Three AA cells in a toy car's battery case, 69 by 48.5 mm, are to be closed in from below by a part that slides 2.5 mm toward +x to shut and opens only with a tool, 20,000 a year. From the centre of the finished underside, the case offers a seam at z = 5.4 mm; pegs 2.2 mm wide and 1.5 mm high, 0.3 mm above the seam, in recesses 1.15 mm deep in its -x end at y = ±10; an end wall from x = 32.4 with windows 5.5 mm wide at y = ±10, z = 1.6 to 3.4, lower by 0.6 behind a 0.6 mm sill; side rebates 1 mm wide from y = ±22.3; and a boss for a 2 x 8 mm tapping screw at (-28.5, -2.6). A switch at (-28.7, 13.1), with its underside at z = 8.9, must be kept from dropping out, and the box stands on tape under this part, which is pulled at each cell change.

Sliding shut lets plain hooks do the holding, and one screw does the locking. I mould the lid in ABS as a tray with a floor and long walls of 1.5 mm, parted at its rim.

At the -x end two tabs with windows slip over the case's pegs. At the other end two tongues enter the wall's windows. The rear one is stiff and holds the case down together with the tabs. The front one is a snap arm, 1.1 mm thick and cut free over 8 mm, with a 0.45 mm barb that drops behind the sill. Bending it by 0.4 mm strains it by about 0.8%, and its sloping flanks let it slide out again. It only keeps the lid shut until the screw is in.

The screw's head sits 2.25 mm deep in a pocket, so nothing stands out of the underside. Lips along both sides run in the rebates and keep the long walls of lid and case in line. Two ribs stand 0.2 mm under the switch and trap it.

CAD program (build123d, mm):

```python
"""Battery lid."""

from functools import cache
from build123d import *

DRAFT = 0.6  # degrees, the usual draft of the moulded walls
LEAD_IN = 0.3
M2_CLEAR = 2.2
BOX_L = 69
BOX_W = 48.5
BOX_H = 18
BOX_CORNER_R = 1.8
SEAM = 5.4
WALL, END_WALL, RIB, ROOT_R = 1.5, 2.1, 1.1, 0.4
LATCH_Y, LATCH_W, LATCH_H, LATCH_DEPTH, PEG_W, PEG_H = 10, 7.8, 4.6, 1.15, 2.2, 1.5
WINDOW_W, WINDOW_Z = 5.5, (1, 3.4)
SILL, SILL_L, BARB, TONGUE_T, ARM_L, LID_PLAY = 1.6, 0.6, 0.45, 1.1, 8, 0.2  # the lid's two tongues
BARB_FLANK = 0.6
TONGUE_LEAD_IN = 0.6
GUIDE_X = (-14, 28)
GUIDE_Y = (22.3, 23.2)
GUIDE_H = 1.4
LID_SCREW_AT = (-28.5, -2.6)
LID_BOSS_D = 6.6
HEAD_POCKET_D = 4.3
RECESS_X, RECESS_Y, RECESS_DEPTH = (-33, -24.4), (6, 20.2), 3
SWITCH_X, SWITCH_Y = sum(RECESS_X) / 2, sum(RECESS_Y) / 2
SWITCH_BODY = (5.8, 11.6, 5)
SWITCH_Z = BOX_H - RECESS_DEPTH - RIB
PROP_X, PROP_L, PROP_PITCH = 0.8, 3.2, 9.8  # two ribs of the lid trap the switch in its well
SIDES = (-1, 1)  # right, left


def block(x, y, z, mode=Mode.ADD):
    """A box in the part that is being built; each size is (from, to), or a width about 0."""
    spans = [s if isinstance(s, tuple) else (-s / 2, s / 2) for s in (x, y, z)]
    with Locations(tuple(sum(s) / 2 for s in spans)):
        Box(*(abs(b - a) for a, b in spans), mode=mode)


def rod(d, z0, z1, mode=Mode.ADD):
    """A cylinder along z in the part that is being built."""
    with Locations((0, 0, (z0 + z1) / 2)):
        Cylinder(d / 2, abs(z1 - z0), mode=mode)


def level(z):
    return Plane.XY.offset(z)


LID_END = BOX_L / 2 - END_WALL  # the case's left wall runs down past the lid's open end


def box_half(height, edge_r):
    """The box's outside from the seam up or down."""
    with BuildPart() as half:
        with BuildSketch(level(SEAM)):
            RectangleRounded(BOX_L, BOX_W, BOX_CORNER_R)
        extrude(amount=height, taper=DRAFT)
        fillet(half.edges().group_by(Axis.Z)[-1 if height > 0 else 0], edge_r)
    return half.part


@cache
def lid_room():
    """The hollow of the lid, open toward the case's left wall."""
    with BuildPart() as room:
        with BuildSketch(level(SEAM)):
            with Locations((-LID_END, 0)):
                RectangleRounded(2 * BOX_L, BOX_W - 2 * WALL, 0.6, align=(Align.MIN, Align.CENTER))
        extrude(amount=WALL - SEAM, taper=DRAFT)
        fillet(room.edges().group_by(Axis.Z)[0], ROOT_R)
    return room.part


def tab_windows(reach=1):
    """The windows in the lid's two tabs, running out past its end by reach."""
    with BuildPart() as windows:
        with Locations([(0, s * LATCH_Y) for s in SIDES]):
            block((-BOX_L / 2 - reach, LATCH_DEPTH - BOX_L / 2), PEG_W + 0.6, (SEAM, SEAM + 0.3 + PEG_H + LID_PLAY))
    return windows.part


def head_pocket():
    """The pocket and the hole for the lid's screw."""
    with BuildPart() as pocket:
        with BuildSketch(level(SEAM - WALL)):
            with Locations(LID_SCREW_AT):
                Circle(HEAD_POCKET_D / 2)
        extrude(amount=WALL - SEAM, taper=-DRAFT)
        with Locations(LID_SCREW_AT):
            rod(M2_CLEAR, 0, SEAM)
    return pocket.part


@cache
def make_battery_lid():
    lower, room, windows, pocket = box_half(-SEAM, 1), lid_room(), tab_windows(), head_pocket()
    end, tongue_w, rest = LID_END - LID_PLAY, WINDOW_W - 0.5, SILL + 0.05
    hook, tip, under, top = LID_END + SILL_L, BOX_L / 2 - 0.15, SILL + LID_PLAY, WINDOW_Z[1] - LEAD_IN
    with BuildPart() as lid:
        add(lower)
        add(room, mode=Mode.SUBTRACT)
        with BuildSketch(level(WALL)):
            with Locations((end, 0)):
                Rectangle(BOX_L, 2 * BOX_W, align=(Align.MIN, Align.CENTER))
        extrude(amount=SEAM, taper=-DRAFT, mode=Mode.SUBTRACT)
        block((end, BOX_L), 2 * BOX_W, (0, WALL), Mode.SUBTRACT)
        with Locations((0, -LATCH_Y)):
            block((end - ARM_L, end), tongue_w + 2, (0, WALL), Mode.SUBTRACT)
        with BuildSketch(Plane.XZ.offset(LATCH_Y)):  # snap arm in the front window; it holds the lid while the screw goes in, and slides off at about 5 N
            Polygon((end - ARM_L, WALL - TONGUE_T), (end, WALL - TONGUE_T), (end, rest), (hook, rest), (hook + BARB_FLANK, rest - BARB), (tip - BARB_FLANK, rest - BARB),
                    (tip, rest), (tip, rest + TONGUE_T), (end - 1.4, rest + TONGUE_T), (end - 2.4, WALL), (end - ARM_L, WALL), align=None)
        extrude(amount=tongue_w / 2, both=True)
        with BuildSketch(Plane.XZ.offset(-LATCH_Y)):  # stiff tongue in the rear window; with the two tabs it holds the case down
            Polygon((end - 3, WALL), (end, WALL), (end, under), (tip - LEAD_IN, under), (tip, under + LEAD_IN), (tip, top), (end - 1.4, top), align=None)
        extrude(amount=tongue_w / 2, both=True)
        with BuildSketch():  # side lead-ins at their tips
            with Locations([(tip, s * LATCH_Y + t * tongue_w / 2) for s in SIDES for t in SIDES]):
                RegularPolygon(TONGUE_LEAD_IN, 4)
        extrude(amount=SEAM, mode=Mode.SUBTRACT)
        for s in SIDES:  # guide lips
            with BuildSketch(Plane.YZ.offset(GUIDE_X[0])):
                inner, outer, crest = s * GUIDE_Y[0], s * GUIDE_Y[1], SEAM + GUIDE_H
                Polygon((inner - s * 0.1, WALL), (outer, WALL), (outer, crest - 0.6), (outer - s * 0.4, crest), (inner, crest), align=None)
            extrude(amount=GUIDE_X[1] - GUIDE_X[0], dir=(1, 0, 0))
        with BuildSketch(level(WALL)):  # the boss round the screw's head
            with Locations(LID_SCREW_AT):
                Circle(LID_BOSS_D / 2)
        extrude(amount=SEAM - WALL, taper=DRAFT)
        add(pocket, mode=Mode.SUBTRACT)
        with BuildSketch(level(WALL)):  # props under the switch
            with Locations((SWITCH_X + PROP_X, SWITCH_Y)), GridLocations(0, PROP_PITCH, 1, 2):
                Rectangle(PROP_L, RIB)
        extrude(amount=SWITCH_Z - SWITCH_BODY[2] - LID_PLAY - WALL, taper=DRAFT)
        with BuildSketch(Plane.YZ.offset(LATCH_DEPTH - 0.05 - BOX_L / 2)) as tabs:
            with Locations([(s * LATCH_Y, SEAM) for s in SIDES]):
                Trapezoid(LATCH_W - 0.8, LATCH_H - 0.5, 88, align=(Align.CENTER, Align.MIN))
            fillet(tabs.vertices().group_by(Axis.Y)[-1], 0.8)
        extrude(amount=-0.95)
        add(windows, mode=Mode.SUBTRACT)
    return lid.part


result = make_battery_lid()
```
